The top of a six-legged teaching robot is what people see first: it should read as a beetle, with eyes at the head end. It also shields the electronics from fingers and carries a 0.2 kg load set anywhere on it.

It rests on twelve M3 posts of equal height. From the body's centre, x to the head, they stand at x = -110, 0 and 110, each with y = ±66 and ±84. The servo board below spans x = -42 to 45 and y = ±22; let air out near it, and let pupils glimpse the boards. The hips move further out, so stay within y = ±110. A thin aerial stands upright at x = -137, y = 31.5; keep metal ahead of it. At the head, end before x = 150.

The cover comes off whenever a servo lead is unplugged. Rooms are dry. We build 100 a year.

Twelve posts of one height call for a flat sheet. I use 5052-H32, 1.9 mm, laser-cut and anodised. The load is only 2 N, so stiffness isn't the issue; at 100 a year a forming tool for a domed shell wouldn't pay.

The outline makes the beetle: 275 mm long, with bowed ends and six tabs reaching y = ±92. Each tab carries two 3.4 mm screw holes, the outer one 8 mm from the edge. The flanks draw in to about 62 mm and less between the tabs, which gives the body its waist.

Openings do the rest of the drawing: two eyes, crescents at both ends and along the sides, and two shoulder triangles. A grille of 59 × 47 mm centred at x = 37.5 lies over the front of the servo board. Its middle panel has three slots and hangs on a 5 mm bridge at each side.

The shoulder triangles are kept slim enough to stop a finger: a standard test finger is 12 mm thick, and the edge of the servo board lies only 10 mm further in. With their outer corner at x = -9 on y = ±44, the largest circle that fits in each is 10.4 mm; at ±49 it would be 13.9 mm and let the finger through.

CAD program (CadQuery, mm):

```python
"""Cover."""

import cadquery as cq

M3_CLEAR = 3.4
HIP_PITCH, POST_YS = 110, (66, 84)
PLATE_T = 1.9
BODY_END, TAB_Y, END_TAB, MID_TAB = 137.5, 92, (101, 118), (18, 10)
FLANK, FLANK_R = (48, 62), 360
END_CRESCENT = [(119.5, -46), (119.5, 46), (131.5, 0), (125.5, 0)]
WING_CRESCENT = [(-111, 7), (-2, 11), (-55, 22.5), (-55, 16)]
SIDE_CRESCENT = [(2, 46), (82, 32), (40, 52), (40, 46)]
SHOULDER = [(-51, 42), (-9, 32), (-9, 44)]  # too narrow for a 12 mm finger
EYE = [(87, 12), (106, 7), (106, 25)]
GRILLE_X, GRILLE_L, GRILLE_W, GRILLE_GAP, GRILLE_BRIDGE = 37.5, 59, 47, 7.5, 5
LOUVRE_L, LOUVRE_W, LOUVRE_PITCH = 35, 4.5, 9


def crescent(tip_a, tip_b, outer, inner):
    return (
        cq.Sketch()
        .arc(tip_a, outer, tip_b)
        .arc(tip_b, inner, tip_a)
        .assemble()
        .vertices()
        .fillet(0.6)
    )


def rounded_polygon(corners, radius):
    return cq.Sketch().polygon([*corners, corners[0]]).vertices().fillet(radius)


def plate(*sketches):
    return cq.Workplane("XY").placeSketch(*sketches).extrude(PLATE_T)


def body_outline():
    """The beetle shape, with its eyes and end crescents."""
    half = (
        cq.Workplane("XY")
        .moveTo(0, -TAB_Y)
        .lineTo(MID_TAB[1], -TAB_Y)
        .sagittaArc((MID_TAB[0], -FLANK[1]), -1)
        .radiusArc((END_TAB[0], -FLANK[0]), -FLANK_R)
        .lineTo(END_TAB[0], -TAB_Y)
        .lineTo(END_TAB[1], -TAB_Y)
        .threePointArc((BODY_END, 0), (END_TAB[1], TAB_Y))
        .lineTo(END_TAB[0], TAB_Y)
        .lineTo(END_TAB[0], FLANK[0])
        .radiusArc((MID_TAB[0], FLANK[1]), -FLANK_R)
        .sagittaArc((MID_TAB[1], TAB_Y), -1)
        .lineTo(0, TAB_Y)
        .close()
        .val()
    )
    body = plate(cq.Sketch().face(half).vertices("not <X").fillet(2)).mirror("YZ", union=True)
    openings = []
    for s in (1, -1):
        openings.append(crescent(*[(s * x, s * y) for x, y in END_CRESCENT]))
        openings.append(rounded_polygon([(x, s * y) for x, y in EYE], 1))
    return body.cut(plate(*openings))


def grille_block(length, width):
    return cq.Workplane("XY", origin=(GRILLE_X, 0, 0)).box(
        length, width, PLATE_T, centered=(True, True, False)
    )


grille_gap = (
    grille_block(GRILLE_L, GRILLE_W)
    .edges("|Z")
    .fillet(1)
    .cut(
        grille_block(GRILLE_L - 2 * GRILLE_GAP, GRILLE_W - 2 * GRILLE_GAP)
        .edges("|Z")
        .fillet(1)
    )
    .cut(grille_block(GRILLE_BRIDGE, GRILLE_W))
)

louvres = (
    cq.Workplane("XY")
    .pushPoints([(GRILLE_X, i * LOUVRE_PITCH) for i in (-1, 0, 1)])
    .slot2D(LOUVRE_L, LOUVRE_W)
    .extrude(PLATE_T)
)

slots = []
for s in (1, -1):
    for points in (WING_CRESCENT, SIDE_CRESCENT):
        slots.append(crescent(*[(x, s * y) for x, y in points]))
    slots.append(rounded_polygon([(x, s * y) for x, y in SHOULDER], 1))

post_holes = (
    cq.Workplane("XY")
    .pushPoints(
        [(along * HIP_PITCH, side * y) for along in (-1, 0, 1) for side in (-1, 1) for y in POST_YS]
    )
    .circle(M3_CLEAR / 2)
    .extrude(PLATE_T)
)

cover = body_outline().cut(grille_gap).cut(louvres).cut(plate(*slots)).cut(post_holes)

result = cover
```
